A tracked mower tensions its tracks by pushing each end wheel's axle outward with M10 threaded rods, and this part is the fixed point that a rod pushes against. It stands on the flat, vertical steel face of the track beam, which is 65 mm high, with the rod's axis 18 mm above the face's lower edge, parallel to the face and 24 mm out from it. A nut 16 mm across flats bears on each side of the part and sets the rod. At the motor's peak the track loads each rod with 950 N along its axis. Mud and wet grass reach it, and 4,800 are needed a year.

The rod pushes 24 mm out from the beam, so bending at the root decides the thickness: 950 N × 24 mm = 22.8 N m. In 8 mm plate with a 34 mm root that gives 63 MPa. In 4 mm plate it would be 251 MPa, above the yield of S235.

I laser-cut it from S235 and weld it to the beam, as a flat profile needs no bending or tooling. The root ends 1 mm above the beam's lower edge, so the weld runs along its two 34 mm sides and not across its lower end. It narrows from 34 mm at the weld to 28 mm at the hole, where the moment has gone, and ends in a 14 mm radius. The 11 mm hole lets the M10 rod find its own line and leaves 8.5 mm of metal round it, enough for the nuts to seat on. Powder coat follows the welding.

The part in OpenSCAD (millimetres):

```openscad
// Tension lug; the beam's face is z = 0, and x is upright on the mower.

$fn = 96;

LUG_T = 8;
M10_CLEAR = 11;
LUG_W = 34;
ROD_OUT = 24;

// A round-ended lug that stands on z = 0, with its hole along y.
module lug(wide, reach, t, bore, base) {
    rotate([90, 0, 0])
        linear_extrude(height = t, center = true)
            difference() {
                union() {
                    polygon([
                        [-base / 2, 0],
                        [base / 2, 0],
                        [wide / 2, reach],
                        [-wide / 2, reach]
                    ]);
                    translate([0, reach])
                        circle(d = wide);
                }
                translate([0, reach])
                    circle(d = bore);
            }
}

lug(LUG_W - 6, ROD_OUT, LUG_T, M10_CLEAR, LUG_W);
```
